- Charging contact on the back of a mobile robot; a dock's sprung contact presses on it.
- Current: up to 6 A at 24 V.
- Datum: the strip's centre, on the inner face of a 2 mm steel rear panel.
- Panel opening: 92 × 19 mm with round ends. The strip must not touch it, and must stand at least 3 mm proud of the panel's outer face.
- Behind it: a 4 mm insulating plate with 7 mm brass sleeves at 36 mm left and right of the centre. M4 screws come through them from behind; one also holds the cable's terminal.
- The robot may arrive a little to one side.
- Surroundings: disinfectant fog, frequent wiping.
- 2,000 a year.

Contact pressure, wiping and fog rule out a thin plated part, since the plating would wear through. Solid brass C260 conducts well and doesn't rust. It is laser cut from 6 mm plate, tapped in a jig and tumbled to take off the edges.

The strip is 88 × 15 mm with fully rounded ends, which leaves 2 mm to the panel all round. Its length gives the dock's contact room for sideways error. Of the 6 mm thickness, 2 mm lie in the panel and 4 mm stand proud.

Two M4 threads at ±36 mm take the screws from behind, so no screw head lies in the contact's way. The thickness also gives the threads enough length for screws that end below the front face. At a thread the section is still (15 - 4) × 6 = 66 mm², so 6 A doesn't warm it noticeably.

CAD program (OpenSCAD, mm):

```openscad
// Contact strip.

$fn = 96;

SIDES = [-1, 1];

STRIP_L = 88;
STRIP_W = 15;
STRIP_T = 6;
STRIP_SCREW_X = 36;
STRIP_SCREW_D = 4;

eps = 0.01;

module slot(length, width) {
    hull()
        for (s = SIDES)
            translate([s * (length - width) / 2, 0])
                circle(d = width);
}

difference() {
    linear_extrude(height = STRIP_T)
        slot(STRIP_L, STRIP_W);

    for (s = SIDES)
        translate([s * STRIP_SCREW_X, 0, -eps])
            cylinder(d = STRIP_SCREW_D, h = STRIP_T + 2 * eps);
}
```
